A pair of bearings and a gear, hidden in a vehicle, are greased through thin lines, one to each. This part holds the two nipples under a hatch and joins each to its own line.

- It hangs on a vertical 3 mm steel plate with two 4.5 mm holes, 14 mm apart on a level line. Datum: midway between them.
- The hatch's underside is 28 mm above the datum. The nipples must point up, and stand 10.5 mm above their seats.
- A frame rail runs 18 mm to one side; the lines must leave on the other side.
- Nipples: M6 x 1, thread 5.5 mm long. Line fittings: M6 x 1, thread 6 mm, 10 mm across flats.
- The two ways must not be connected.
- Grease gun: 200 bar, and a push of 100 N downwards.

Two separate ducts with a right-angle turn suit a solid block: 25 mm square 6061 bar, sawn to 60 mm, then drilled and tapped. Nothing else needs cutting.

Each way is a 5 mm hole from the top and one from the side, both 14.5 mm deep, so they run 2 mm past the middle and surely meet. No hole breaks out, so there are no plugs to leak. The pairs are 30 and 50 mm from the plate; 20 mm apart leaves room for a spanner on the 10 mm fittings and 15 mm of metal between the ducts.

Two M4 threads in the end face take screws through the plate. Their holes end 13 mm deep, well short of the first duct. The top is 12.5 mm above the datum, so the nipples end 5 mm below the hatch. The block clears the rail by 5.5 mm.

CAD program (CadQuery, mm):

```python
"""Grease block. It stands out from the steel plate, with its nipples just under the hatch."""

import cadquery as cq

DUCT_D = 5
DUCT_OVER = 2
GREASE_BLOCK = (25, 60)
GREASE_PORT_Y = (30, 50)
GREASE_SCREW_X = (-7, 7)
GREASE_THREAD_L = 8
PITCH = {3: 0.5, 4: 0.7, 5: 0.8, 6: 1, 8: 1.25, 12: 1.75}


def tapped(places, d, depth):
    """Blind threads, drilled three pitches deeper."""
    thread = places.circle(d / 2).extrude(-depth)
    core = places.circle(round(d - PITCH[d], 1) / 2).extrude(-(depth + 3 * PITCH[d]))
    return thread.union(core)


def drilled(places, d, depth):
    """Blind holes that end in the drill's point."""
    drill = (
        cq.Workplane("XZ")
        .polyline([(0, 0), (d / 2, 0), (d / 2, -depth), (0, -depth - 0.3 * d)])
        .close()
        .revolve(360, (0, 0), (0, 1))
        .val()
    )
    return places.eachpoint(lambda loc: drill.moved(loc), True)


def grease_ports():
    """The nipples' places on top of the block, and the lines' places on the side away from the rail."""
    half = GREASE_BLOCK[0] / 2
    return (
        cq.Workplane("XY", origin=(0, 0, half)).pushPoints([(0, y) for y in GREASE_PORT_Y]),
        cq.Workplane("YZ", origin=(half, 0, 0)).pushPoints([(y, 0) for y in GREASE_PORT_Y]),
    )


side, length = GREASE_BLOCK
block = cq.Workplane("XY").box(side, length, side, centered=(True, False, True))
for ports in grease_ports():
    block = block.cut(drilled(ports, DUCT_D, side / 2 + DUCT_OVER))
    block = block.cut(tapped(ports, 6, GREASE_THREAD_L))

screws = cq.Workplane("XZ").pushPoints([(x, 0) for x in GREASE_SCREW_X])
block = block.cut(tapped(screws, 4, 11))

result = block
```
